The turret is the first moving link of a cleanroom robot arm: it turns about a vertical axis and carries the shoulder, whose cross axis lies 88 mm ahead and 330 mm above the foot. Heights from the foot, it takes a 146 mm plate, 10 thick, topping out at 229, on eight M6 (132 circle); a 140 × 155 × 8 lip seal from 199 up; a lid of 86 × 70, tilted 33.5° rearward, centred 39 behind the axis at 278, on five M4; and a stop dog with a 52 × 15 × 12 bar standing at 209, its back 99 behind the axis, on two M6, and a finger, 14 wide at its root, that hangs from the bar down to 181. Between shoulder prongs 82 apart it holds a reducer's output, 24 off the middle (63 pilot, eight M8 on 42, body 86), and opposite a 65 × 7 bearing behind a 65 × 8 seal; cables rise through it and leave on the bearing's side, the shoulder brings 178 N m, at the ends of its swing the arm's two buffers, 60 wide, land on the turret's neck, 8 ahead of the axis at 308 and 88 ahead at 243, and 400 are needed yearly.

The part must be hollow for the cables, yet stiff between two axes at right angles. At 400 a year a sand casting in A356 gives that shape with a cheap pattern. It is cast on its side round one core, with 6 mm walls and 1.5° of draft each way from the middle.

A round dome runs into a neck, and the neck into a hub 78 mm wide, which leaves 2 mm to each prong. Inside the hub a 10 mm web carries the reducer's output. At 178 N m each M8 sees 178 / (8 × 0.021) = 1.06 kN of shear.

The opposite side is bored 65 for bearing and seal, then 60 up to the web. The M8 heads reach 55 mm across, so a straight driver gets to them before the bearing goes in.

The lid closes a 48 × 42 mm window, through which the fitter reaches the cables. The dog's bar sits in a pocket, whose cheeks take its side force. A 5 mm pin hole in the front lug serves for zeroing.

CAD program (CadQuery, mm):

```python
"""Turret."""

import math
import cadquery as cq

SHOULDER_X = 88
SHOULDER_Z = 330
PITCH = {2: 0.4, 2.5: 0.45, 3: 0.5, 4: 0.7, 5: 0.8, 6: 1, 8: 1.25}  # ISO metric coarse
CLEAR = {2.5: 2.9, 3: 3.4, 4: 4.5, 5: 5.5, 6: 6.6, 8: 9}
DRAFT = math.tan(math.radians(1.5))
STOCK = 2  # left on a casting for machining
LEAD = 0.5  # lead-in chamfer
TIGHT = 0.02
REDUCER = {
    "J1": {"back": 21},
    "J2": {"out_d": 63, "proud": 4, "body_d": 86, "seat": 26, "taps": (42, 8, 8)},
}
OUTPUT_RING, OUTPUT_CORD, OUTPUT_GROOVE = 20, 1.5, 1.15  # O-ring round the bore of the cup's output, squeezed by 23%
SUPPORT = {"outside": 65, "width": 7}
STUB_SEAL = {"outside": 65, "width": 8}
SKIRT_SEAL = {"outside": 155, "width": 8}
DECK_Z = 198
LUG_R, LUG_W = 99, 12
J1_OUT = DECK_Z + REDUCER["J1"]["back"]
BAND_R, BAND_Z, DOME_R, DOME_H, TURRET_WALL = 88, (199, 221), 82, 57, 6
TURRET_PLATE_D, TURRET_PLATE_T, TURRET_BOLTS = 146, 10, (132, 8, 6)
TURRET_SEAT = J1_OUT + TURRET_PLATE_T
HUB_HALF, HUB_R = 39, 58  # half the hub's width, and its radius
J2_WEB = [(0, 0, 50), (-3, -56, -6), (0, -70, 3), (0, 0, HUB_R), (-67, -18, 3), (-53.5, -18, -6)]  # about J2: the output's web runs into the hub's wall, and ends in two fillets
SLOPE, LID_AT = math.radians(33.5), (-39, 278)
LID_WINDOW = (48, 42)
LID_SCREWS = [(u, v) for u in (-6, 37) for v in (-28, 28)] + [(-36, 0)]
LID_PLANE = cq.Plane(
    origin=(LID_AT[0], 0, LID_AT[1]),
    xDir=(math.cos(SLOPE), 0, math.sin(SLOPE)),
    normal=(-math.sin(SLOPE), 0, math.cos(SLOPE)),
)
DOG_LUG_W = 68
DOG_T = 15
DOG_Z = 209
DOG_BAR = (52, 12)
DOG_SLOT = 22
DOG_SCREWS = (-18, 18)
SEAT_Y = 50


def hull(workplane, circles, grow=0.0):
    """The outline of tangents round a list of circles, grown outward."""
    rounds = [(u, v, r + grow) for u, v, r in circles]
    normals = []
    for (ua, va, ra), (ub, vb, rb) in zip(rounds, rounds[1:] + rounds[:1]):
        along = math.atan2(vb - va, ub - ua)
        normals.append(along - math.acos((ra - rb) / math.hypot(ub - ua, vb - va)))
    outline = workplane
    for k, (u, v, r) in enumerate(rounds):
        before, after = normals[k - 1], normals[k]
        # a negative radius is a hollow, and turns clockwise
        turn = (after - before) % math.tau if r > 0 else -((before - after) % math.tau)
        start, middle, end = [
            (u + r * math.cos(t), v + r * math.sin(t)) for t in (before, before + turn / 2, after)
        ]
        outline = outline.lineTo(*start) if k else outline.moveTo(*start)
        outline = outline.threePointArc(middle, end)
    return outline.close()


def corners(points):
    """The circles that round an anticlockwise convex polygon of (u, v, radius)."""
    circles = []
    for a, (u, v, r), b in zip(points[-1:] + points[:-1], points, points[1:] + points[:1]):
        here = cq.Vector(u, v, 0)
        back = (cq.Vector(a[0], a[1], 0) - here).normalized()
        on = (cq.Vector(b[0], b[1], 0) - here).normalized()
        centre = here + (back + on).normalized() * (r / math.sin(back.getAngle(on) / 2))
        circles.append((centre.x, centre.y, r))
    return circles


def side(y):
    """The side view at y: u is x, v is z."""
    return cq.Workplane("XZ", origin=(0, y, 0))


def slab(circles, half):
    """A side view, from -half to half, drafted both ways from its middle."""
    wires = [hull(side(y), circles, (half - abs(y)) * DRAFT).val() for y in (-half, 0, half)]
    return cq.Workplane(obj=cq.Solid.makeLoft(wires, True))


def spun(workplane, profile):
    """A half section of (radius, height), revolved about the workplane's y."""
    return workplane.polyline(profile).close().revolve(360, (0, 0, 0), (0, 1, 0))


def tapped(spots, thread, depth):
    """Tapped holes below the points of a workplane, with their core drilled deeper."""
    pitch = PITCH[thread]
    holes = spots.circle(thread / 2).extrude(-depth)
    return holes.union(spots.circle((thread - pitch) / 2).extrude(-depth - 2 * pitch))


def neck_outline():
    """The turret's neck from the side: the lid's slope behind, the J2 hub ahead."""
    top, low = LID_PLANE.toWorldCoords((39, 0, STOCK - 14)), LID_PLANE.toWorldCoords((-58, 0, STOCK - 9))
    return [(72, 213, 11), (121, 243, -35), (SHOULDER_X, SHOULDER_Z, HUB_R), (3, 330, -24), (top.x, top.z, 14), (low.x, low.z, 9), (-80, 213, 11)]


def neck_back(r):
    """What the round back of the neck leaves outside radius r."""
    return (
        cq.Workplane("XY")
        .box(120, 100, 400, centered=(False, True, False))
        .translate((-120, 0, 0))
        .cut(cq.Workplane("XY").circle(r).extrude(400))
    )


def dome(inset=0.0):
    r, h, z = DOME_R - inset, DOME_H - inset, BAND_Z[1]
    return (
        cq.Workplane("XZ")
        .moveTo(0, z)
        .lineTo(r, z)
        .ellipseArc(r, h, 0, 90)
        .close()
        .revolve(360, (0, 0, 0), (0, 1, 0))
    )


def turret_outside():
    low, high = BAND_Z
    neck = slab(neck_outline(), HUB_HALF).cut(neck_back(DOME_R - 1.5)).union(dome())
    # the seams between the dome and the neck's two flanks
    seams = cq.selectors.BoxSelector((-30, -HUB_HALF - 1, high + 20), (30, HUB_HALF + 1, high + DOME_H - 3))
    neck = neck.edges(seams).fillet(8)
    band = spun(
        cq.Workplane("XZ"),
        [(0, low - STOCK), (BAND_R, low - STOCK), (BAND_R, high - 1), (DOME_R - 2, high + 3), (0, high + 3)],
    )
    lug = slab(corners([(70, low - STOCK + 0.3, 1), (LUG_R, low - STOCK + 0.3, 1), (LUG_R, 216, 3), (84, 230, 2), (70, 230, 2)]), LUG_W / 2)
    dog_lug = slab(corners([(-LUG_R, low - STOCK + 0.3, 1), (-70, low - STOCK + 0.3, 1), (-70, 224, 2), (-LUG_R, 220, 2)]), DOG_LUG_W / 2)  # carries the J1 stop dog
    return neck.union(band).union(lug).union(dog_lug)


def turret_room():
    half = HUB_HALF - TURRET_WALL
    under_lid = (
        cq.Workplane(LID_PLANE)
        .workplane(offset=-TURRET_WALL - 1)
        .center(-11, 0)
        .rect(118, 100)
        .extrude(TURRET_WALL + 11)
    )
    above_seat = cq.Workplane("XY", origin=(0, 0, TURRET_SEAT + 15)).rect(400, 400).extrude(200)
    web_y = SEAT_Y - REDUCER["J2"]["seat"] - 10 - STOCK
    web = hull(cq.Workplane("XZ", origin=(SHOULDER_X, web_y, SHOULDER_Z)), J2_WEB).extrude(-40)
    bearing_boss = cq.Workplane("XZ", origin=(SHOULDER_X, -21, SHOULDER_Z)).circle(38).extrude(40)
    window = (
        cq.Workplane(LID_PLANE)
        .workplane(offset=-12)
        .placeSketch(cq.Sketch().rect(*LID_WINDOW).vertices().fillet(8))
        .extrude(20)
    )
    return (
        hull(side(half), neck_outline(), -TURRET_WALL)
        .extrude(2 * half)
        .cut(under_lid)
        .cut(neck_back(DOME_R - 1.5 - TURRET_WALL))
        .union(dome(TURRET_WALL))
        .intersect(above_seat)
        .union(cq.Workplane("XY", origin=(0, 0, BAND_Z[0] - 10)).circle(58).extrude(60))
        .cut(web)
        .cut(bearing_boss)
        .union(window)
    )


turret = turret_outside().cut(turret_room())

# underside and lid face
turret = turret.cut(cq.Workplane("XY", origin=(0, 0, BAND_Z[0])).rect(300, 300).extrude(-3 * STOCK))
turret = turret.cut(cq.Workplane(LID_PLANE).center(-13.5, 0).rect(123, 100).extrude(3 * STOCK))

# seal bore, skirt and plate pilot
seal_r, skirt_r, plate_r = SKIRT_SEAL["outside"] / 2, (SKIRT_SEAL["outside"] - 5) / 2, TURRET_PLATE_D / 2
turret = turret.cut(
    spun(
        cq.Workplane("XZ"),
        [
            (0, BAND_Z[0]),
            (seal_r + LEAD, BAND_Z[0]),
            (seal_r, BAND_Z[0] + LEAD),
            (seal_r, BAND_Z[0] + SKIRT_SEAL["width"]),
            (skirt_r, BAND_Z[0] + SKIRT_SEAL["width"]),
            (skirt_r, J1_OUT),
            (plate_r, J1_OUT),
            (plate_r, TURRET_SEAT),
            (0, TURRET_SEAT),
        ],
    )
)

# plate bolts
d, count, thread = TURRET_BOLTS
plate_bolts = cq.Workplane("YX", origin=(0, 0, TURRET_SEAT)).polarArray(d / 2, 180 / count, 360, count)
turret = turret.cut(tapped(plate_bolts, thread, 11.5))

# zero pin hole
turret = turret.cut(cq.Workplane("XY", origin=(LUG_R - 7, 0, BAND_Z[0])).circle(2.5).extrude(28))

# dog screws, dog pocket and finger slot
dog_screws = cq.Workplane("YX", origin=(0, 0, BAND_Z[0])).pushPoints([(y, DOG_T / 2 - LUG_R) for y in DOG_SCREWS])
turret = turret.cut(tapped(dog_screws, 6, DOG_Z - BAND_Z[0] + 2))
dog_face = cq.Plane.named("YZ", origin=(DOG_T - LUG_R, 0, DOG_Z))
turret = turret.cut(
    cq.Workplane(dog_face)
    .center(0, DOG_BAR[1])
    .rect(DOG_BAR[0], 2 * DOG_BAR[1])
    .extrude(-DOG_T - STOCK)
    .edges("|X")
    .fillet(3.2)
)
turret = turret.cut(cq.Workplane(dog_face).center(0, -7.5).rect(DOG_SLOT, 25).extrude(-DOG_T - STOCK))

# the hub between the upper arm's prongs: the reducer's output on the far side, which its web closes, and bearing and seal on the near side
g = REDUCER["J2"]
web = 10
face, room = SEAT_Y - g["seat"], STUB_SEAL["width"] + SUPPORT["width"]
pilot_y = face + g["proud"] - 1
recess_r, pilot_r = g["body_d"] / 2 + 1, g["out_d"] / 2
ring_r = OUTPUT_RING / 2 + OUTPUT_CORD
hub = cq.Plane.named("XY", origin=(SHOULDER_X, 0, SHOULDER_Z))

# reducer recess, output pilot and O-ring recess
turret = turret.cut(
    spun(
        cq.Workplane(hub),
        [
            (0, HUB_HALF),
            (recess_r, HUB_HALF),
            (recess_r, pilot_y),
            (pilot_r + LEAD, pilot_y),
            (pilot_r, pilot_y - LEAD),
            (pilot_r, face),
            (ring_r, face),
            (ring_r, face - OUTPUT_GROOVE),
            (0, face - OUTPUT_GROOVE),
        ],
    )
)

# output bolts
d, count, thread = g["taps"]
turret = turret.cut(
    cq.Workplane("XZ", origin=(SHOULDER_X, face, SHOULDER_Z))
    .polarArray(d / 2, 180 / count, 360, count)
    .circle(CLEAR[thread] / 2)
    .extrude(web + 1)
)

# bearing bore and bolt face
bearing_r = (SUPPORT["outside"] - TIGHT) / 2
shoulder_r = (SUPPORT["outside"] - 5) / 2
turret = turret.cut(
    spun(
        cq.Workplane(hub),
        [
            (0, -HUB_HALF),
            (bearing_r + LEAD, -HUB_HALF),
            (bearing_r, LEAD - HUB_HALF),
            (bearing_r, room - HUB_HALF),
            (shoulder_r, room - HUB_HALF),
            (shoulder_r, face - web),
            (0, face - web),
        ],
    )
)

# lid screws
turret = turret.cut(tapped(cq.Workplane(LID_PLANE).pushPoints(LID_SCREWS), 4, 9))

result = turret
```
